- The fixed part of a small outrunner motor: it carries the wound stator and both shaft bearings, and stands on an arm. Four motors a craft, 8,000 bases a year.
- Datum: the face on the arm.
- M2 screws come up through the arm on a circle of up to 12 mm and reach 2.5 mm above the face.
- Stator: 7 mm bore, 5 mm high, lower face at 4.6 mm, bonded on. Its wires leave below, and air should enter there.
- Bearings: 2 × 5 × 2.5 mm, bonded, as far apart as the height allows. The shaft's collar rests on the upper one at 10.4 mm; a clip sits under the lower one.
- The rotor pulls up with 4.5 N and pushes down on landing.
- A ring of 20.6 mm diameter turns from 3.5 mm up, with a 0.2 mm air gap at the stator.

With 0.2 mm of air gap, both bearings and the stator must share one axis. So tube and bearing seats are turned in one chucking, the far seat with a back-boring tool, from 7075 aluminium.

The seats are 5.02 mm in diameter, which leaves room for retaining compound, and lie at the two ends of the tube, 7.9 mm apart between bearing centres. Between them the bore narrows to 4.2 mm. Its upper shoulder carries landing blows, and its lower one the 4.5 N of thrust that the clip brings to the lower bearing. The wall beside a seat is just under 1 mm.

Outside, the tube measures 6.96 mm for the stator's bond. A collar of 7.8 mm sets the stator at its height.

The foot is 16 mm in diameter and 2.5 mm thick, with four M2 threads right through on the 12 mm circle. Four scallops milled between them let air in and the wires out, and save mass.

The model, in build123d:

```python
"""Motor base."""

from build123d import *

M2 = 2
MOTOR_CIRCLES = (9, 12)
BASE_D, BASE_T, BASE_SCALLOP = 16, 2.5, (9.5, 4)  # scallops: centre distance, radius
TUBE_D, TUBE_H, COLLAR_D, TUBE_BORE = 7, 10.4, 7.8, 4.2
BEARING_D = 5
BEARING_W = 2.5
BEARING_SEAT = BEARING_D + 0.02
STATOR_Z = 4.6
GLUE_GAP = 0.02
LOW = (Align.CENTER, Align.CENTER, Align.MIN)


def turned(profile):
    """A solid of revolution about z through points (diameter, z)."""
    with BuildPart() as body:
        with BuildSketch(Plane.XZ):
            Polygon(*[(d / 2, z) for d, z in profile], align=None)
        revolve(axis=Axis.Z)
    return body.part


distance, radius = BASE_SCALLOP
with BuildPart() as base:
    add(turned([(BEARING_D + 0.4, 0), (BASE_D, 0), (BASE_D, BASE_T), (COLLAR_D, BASE_T), (COLLAR_D, STATOR_Z), (TUBE_D - 2 * GLUE_GAP, STATOR_Z),
                (TUBE_D - 2 * GLUE_GAP, TUBE_H - 0.3), (TUBE_D - 0.6, TUBE_H), (BEARING_D + 0.4, TUBE_H), (BEARING_SEAT, TUBE_H - 0.2),
                (BEARING_SEAT, TUBE_H - BEARING_W), (TUBE_BORE, TUBE_H - BEARING_W), (TUBE_BORE, BEARING_W), (BEARING_SEAT, BEARING_W), (BEARING_SEAT, 0.2)]))
    with PolarLocations(distance, 4):  # air comes in here, and the wires leave
        Cylinder(radius, BASE_T, align=LOW, mode=Mode.SUBTRACT)
    with PolarLocations(MOTOR_CIRCLES[1] / 2, 4, 45):
        Cylinder(M2 / 2, BASE_T, align=LOW, mode=Mode.SUBTRACT)

result = base.part
```
